- End wall of a hood that covers drives and valves on a moving carriage.
- Datum: the carriage plate's top is z = 0; y runs across the beam.
- The hood's wrapper is 1.5 mm steel sheet. Outside it spans y = -105.5 to 251.5 and z = -14 to 289 mm. Its upper corners have outer radii of 21.5 mm at the front and 46.5 mm at the rear.
- A cable chain enters through this wall. It is 78 mm wide and 26 mm high, centred on y = 196, z = 0.
- The hood lifts straight off for service while the chain stays connected.
- It only keeps out hands and dust, and takes no load. Quantity: 400 a year.

The chain stays in place when the hood comes off, so a closed hole won't do. The opening is a notch that runs out through the lower edge, and the wall lifts clear over the chain. It is 86 mm wide and reaches up to z = 20 mm, which leaves 4 mm beside the chain and 7 mm above it. Its upper corners have 4 mm radii.

The wall carries nothing, so it is 1.5 mm DC01 like the wrapper, and both weld with the same heat. It is laser-cut flat, with no folds.

It lies against the wrapper's end rather than inside it, and its outline matches the wrapper's outside, radii included. The seam then runs along an open outer edge, where it is easy to weld and to dress before painting.

The part in OpenSCAD (millimetres):

```openscad
// Hood left.

$fn = 192;

SKIN = 1.5;
PLATE_X = [-118, 160];
PLATE_Y = [-102, 250];
HOOD_Z = [-14, 289];
HOOD_FRONT_R = 20;
HOOD_REAR_R = 45;
HOOD_PLAY = 2;

TRAVERSE_CHAIN_Y = 196;
TRAVERSE_CHAIN_WIDTH = 78;

// The stations half a distance to either side of a middle.
function around(middle, half) = [middle - half, middle + half];

CHAIN_Y = around(TRAVERSE_CHAIN_Y, TRAVERSE_CHAIN_WIDTH / 2 + 4);
HOOD_X = [PLATE_X[0] - HOOD_PLAY, PLATE_X[1]];
HOOD_Y = [PLATE_Y[0] - HOOD_PLAY - SKIN, PLATE_Y[1] + SKIN];  // it lies on the plate's right and rear edges

// A rectangle that spans u and v.
module window(u, v, radius) {
    offset(r = radius) offset(delta = -radius)
        translate([u[0], v[0]])
            square([u[1] - u[0], v[1] - v[0]]);
}

// Extrudes a sketch in y, z over a span along x.
module pull_x(span) {
    translate([span[0], 0, 0])
        rotate([90, 0, 90])
            linear_extrude(height = span[1] - span[0])
                children();
}

module hood_side() {
    front = HOOD_Y[0];
    rear = HOOD_Y[1];
    low = HOOD_Z[0];
    top = HOOD_Z[1];
    front_r = HOOD_FRONT_R + SKIN;
    rear_r = HOOD_REAR_R + SKIN;

    hull() {
        translate([front, low])
            square([rear - front, top - low - max(front_r, rear_r)]);
        translate([rear - rear_r, top - rear_r])
            circle(r = rear_r);
        translate([front + front_r, top - front_r])
            circle(r = front_r);
    }
}

span = [HOOD_X[0] - SKIN, HOOD_X[0]];

pull_x(span)
    difference() {
        hood_side();
        window(CHAIN_Y, [HOOD_Z[0] - 10, 20], 4);
    }
```
